- Purpose: keeps rain and sun off the rear of a horizontal electric motor on an outdoor hoist. Sizes are from the motor's axis.
- To be covered: the last 190 mm of the finned body, 215 mm across, and a fan cowl behind it, 60 mm long.
- In front of that length, a terminal box on the motor's side ends 25 mm away and must stay reachable.
- A flat carrying strap, 50 mm wide, runs lengthwise above the motor, with its top 147 mm over the axis. The hood goes over it.
- An end plate, cut to the hood's own curve, is welded to the rear edge and joins it to the strap.
- Cooling air must get in and out from below.
- One a machine, 12 a year.

A half-round roof sheds water and is stiff in thin sheet. I cut one blank of 2 mm S235, roll it to half a circle and leave its two edges straight.

The strap's corners settle the radius. With the curve centred 20 mm above the motor's axis and 130 mm inside radius, the sheet stands 20 + √(130² - 25²) = 147.6 mm high over them, just clear. At the sides 22 mm remain to the fins for air.

The straight skirts are 40 mm deep and so end 20 mm below the motor's axis. Slanting rain meets sheet down to the body's widest point, and the underside stays open for cooling.

The length is 270 mm: 250 over the motor and cowl, and 20 beyond. The front edge stops where the covered length begins, 25 mm short of the terminal box.

The hood has no holes of its own, since the end plate carries it. It is painted after welding.

CAD program (build123d, mm):

```python
"""Reel hood.

The origin is the curve's centre at the front edge, 20 mm above the motor's axis; y is up and z runs to the rear.
"""

from build123d import *

REEL_HOOD_R = 132
REEL_HOOD_T = 2
REEL_HOOD_SKIRT = 40
REEL_HOOD_LENGTH = 270


def tube_section(diameter, wall):
    with BuildSketch() as sketch:
        Circle(diameter / 2)
        Circle(diameter / 2 - wall, mode=Mode.SUBTRACT)
    return sketch.sketch


with BuildPart() as piece:
    with BuildSketch():
        add(tube_section(2 * REEL_HOOD_R, REEL_HOOD_T))
        Rectangle(2 * REEL_HOOD_R, REEL_HOOD_R, align=(Align.CENTER, Align.MAX), mode=Mode.SUBTRACT)
        with GridLocations(2 * REEL_HOOD_R - REEL_HOOD_T, 0, 2, 1):
            Rectangle(REEL_HOOD_T, REEL_HOOD_SKIRT, align=(Align.CENTER, Align.MAX))
    extrude(amount=REEL_HOOD_LENGTH)

result = piece.part
```
